A floor scrubber's drying tool trails on a fork that swings 35 degrees each way about an upright pin. We need the fixed half of that pivot. All sizes are from the pin's axis at mid-height.
- Ahead: the rear face of a steel axle beam, a 50 mm square tube with 7.5 mm corner radii, 31 mm before the axis and centred on its height.
- Pin: 10 mm, running in two flanged plastic bushes that enter from above and below. Their bodies are 12 mm across and 8 mm long, their flanges 18 mm across and 1 mm thick.
- Fork: its arms' inner faces lie 22.5 mm above and below, and its web is 22 mm behind the axis, with 5 mm radii inside the bends.
- Load: the tool's 9 kg lie 260 mm behind the pin. Allow for the full 23 N m, though a lift rope takes part of it.
- It works just above a wet floor with detergent. Yearly need: 500.

Everything here is a plain block with one good hole, so I saw it from bright flat bar, then drill and ream it. Mild steel welds straight to the axle beam. Bare, it would rust over the wet floor, so it is painted together with the beam after welding, with its bore plugged.

The block is 43 mm long, 30 wide and 42 high. The height leaves 0.5 mm between each bush flange and the fork's arm. With the bushes' centres 34 mm apart, 23 N m put 0.68 kN on each, or 8.5 MPa on its 10 × 8 mm bearing area, which a plastic bush can stand.

Behind the pin the block ends at 12 mm, which leaves 6 mm of steel behind the bore. Its rear corners then lie 19.2 mm from the axis. Within the swing they clear the fork's web by 3.6 mm, but the inside of its bends is closer. The fork's weight takes up the 0.5 mm above the upper flange, and brings the upper bend down by as much. At 35 degrees the block's top corners still clear it by 0.75 mm. A block that ended at 14 mm would touch it at about 34 degrees, and miss the full swing. The front end lies flat on the beam over 35 of its 42 mm; at top and bottom the beam's round corners leave under 1 mm for the weld to fill. The 12 mm hole goes right through, and one reaming aligns both bushes.

CAD program (FreeCAD, mm):

```python
"""Swing block."""

import FreeCAD as App
import Part
from FreeCAD import Vector

AXLE_X = 830
HANGER_Y = 210
AXLE_BEAM = (50, 5, 2 * HANGER_Y)
SWING_X = 886
BLOCK = (AXLE_X + AXLE_BEAM[0] / 2 - SWING_X, 12, 15, 21)  # front, rear, half width, half height; with its rear at 14 it would touch the fork's upper bend

front, rear, half, high = BLOCK
block = Part.makeBox(rear - front, 2 * half, 2 * high, Vector(front, -half, -high))
hole = Part.makeCylinder(12 / 2, 2 * high, Vector(0, 0, -high))

result = block.cut(hole)
Part.show(result)
```
